Each wheel of a field robot turns on an axle with two 6005 bearings (25 × 47 × 12), 16 mm apart. I need the housing that holds them on the hull's side: four a robot, 160 a year.

Datum: the hull's outer face, on the wheel's axis.

- Hull wall: 3 mm thick, with an opening that reaches 32 mm from the axis. Behind it a 5 mm plate has a 40 mm bore; a gearbox pilot fills its inner 3 mm.
- M6 threads in that plate: four on a 72 mm circle.
- First bearing: starts 2 mm out. A 30 × 47 × 7 shaft seal sits outboard of the bearings.
- A turning collar starts 55 mm out.
- The axle's inboard end is 30 mm across and reaches 2 mm inside the datum.

Load: 430 N upright and 80 N m of bending. Mud and fertiliser outside, electronics inside. It must come off from outside while the gearbox stays.

The bearings must line up with the gearbox, and the hull must stay sealed. I turn the housing from 6061 bar, with all bearing bores in one chucking, and anodise it.

A 39.96 mm spigot, 4.8 mm long, reaches 1.8 mm into the same 40 mm bore as the gearbox and stops 0.2 mm short of its pilot. One bore thus centres both.

Bending and half the upright load put 80 / 0.028 + 215 N = 3.1 kN on the outer bearing, only 5.4 MPa on its seat. The bore of 46.98 mm grips the outer rings. A shoulder holds them inboard, and a circlip groove 42 mm out holds them outboard. The seal sits in the same bore, and the housing ends at 54 mm, 1 mm short of the collar.

The flange is 92 mm across and 8 mm thick. Four M6 screws hold it, and bending pulls two of them with about 790 N each. An O-ring groove runs outside the screws, on a mean diameter of 84 mm, so one ring seals the wall's opening and its screw holes. The screws still need a seal under each head.

The model, in FreeCAD:

```python
"""Bearing housing."""

import math
import FreeCAD as App
import Part
from FreeCAD import Vector


def sin(degrees):
    return math.sin(math.radians(degrees))


def cos(degrees):
    return math.cos(math.radians(degrees))


def circle_of(diameter, count, first=0):
    return [(diameter / 2 * cos(first + 360 * k / count), diameter / 2 * sin(first + 360 * k / count)) for k in range(count)]


CLEAR = {3: 3.4, 4: 4.5, 5: 5.5, 6: 6.6, 8: 9}
LEAD_IN = 0.5
PILOT_D = 39.96
HOUSING_SCREWS = circle_of(72, 4, 45)
SPIGOT_BORE, SPIGOT_L, HOUSING_FLANGE_D, HOUSING_FLANGE_T, HOUSING_D, HOUSING_L = 34, 4.8, 92, 8, 58, 54
O_RING, O_GROOVE = (82, 2), (2.7, 1.5)  # outside the screws
BEARING_D = 47
BEARING_W = 12
HOUSING_BORE = BEARING_D - 0.02
BEARING_SEAT = 2
SPACER_L = 16
SHOULDER_BORE, SHOULDER_RELIEF = 41, 0.5  # the shoulder touches only the outer ring
BEARINGS_Z = (BEARING_SEAT, BEARING_SEAT + BEARING_W + SPACER_L)
CLIP_Z = BEARINGS_Z[1] + BEARING_W
CLIP_GROOVE_D, CLIP_GROOVE_W = 49.5, 1.85  # DIN 472


def holes(d, points, depth):
    """Holes at points of the XY plane, to that depth on both sides of it."""
    return [Part.makeCylinder(d / 2, 2 * depth, Vector(x, y, -depth)) for x, y in points]


def half_section(*points):
    """The section of a turned piece, from diameters and heights."""
    corners = [Vector(d / 2, 0, z) for d, z in points]
    return Part.Face(Part.makePolygon(corners + corners[:1]))


relieved = BEARING_SEAT - SHOULDER_RELIEF
section = half_section((SPIGOT_BORE, -SPIGOT_L), (PILOT_D - 0.6, -SPIGOT_L), (PILOT_D, 0.3 - SPIGOT_L), (PILOT_D, 0), (HOUSING_FLANGE_D, 0),
                       (HOUSING_FLANGE_D, HOUSING_FLANGE_T - LEAD_IN), (HOUSING_FLANGE_D - 1, HOUSING_FLANGE_T), (HOUSING_D, HOUSING_FLANGE_T), (HOUSING_D, HOUSING_L - 1), (HOUSING_D - 2, HOUSING_L),
                       (BEARING_D + 1, HOUSING_L), (HOUSING_BORE, HOUSING_L - 1), (HOUSING_BORE, BEARING_SEAT), (SHOULDER_BORE, BEARING_SEAT), (SHOULDER_BORE, relieved), (SPIGOT_BORE, relieved))
housing = section.revolve(Vector(0, 0, 0), Vector(0, 0, 1), 360)
housing = housing.cut(Part.makeCylinder(CLIP_GROOVE_D / 2, CLIP_GROOVE_W, Vector(0, 0, CLIP_Z)))
inner, outer = sum(O_RING) - O_GROOVE[0], sum(O_RING) + O_GROOVE[0]
groove = Part.makeCylinder(outer / 2, O_GROOVE[1]).cut(Part.makeCylinder(inner / 2, O_GROOVE[1]))
housing = housing.cut(groove)
for hole in holes(CLEAR[6], HOUSING_SCREWS, HOUSING_FLANGE_T):
    housing = housing.cut(hole)

result = housing.removeSplitter()
Part.show(result)
```
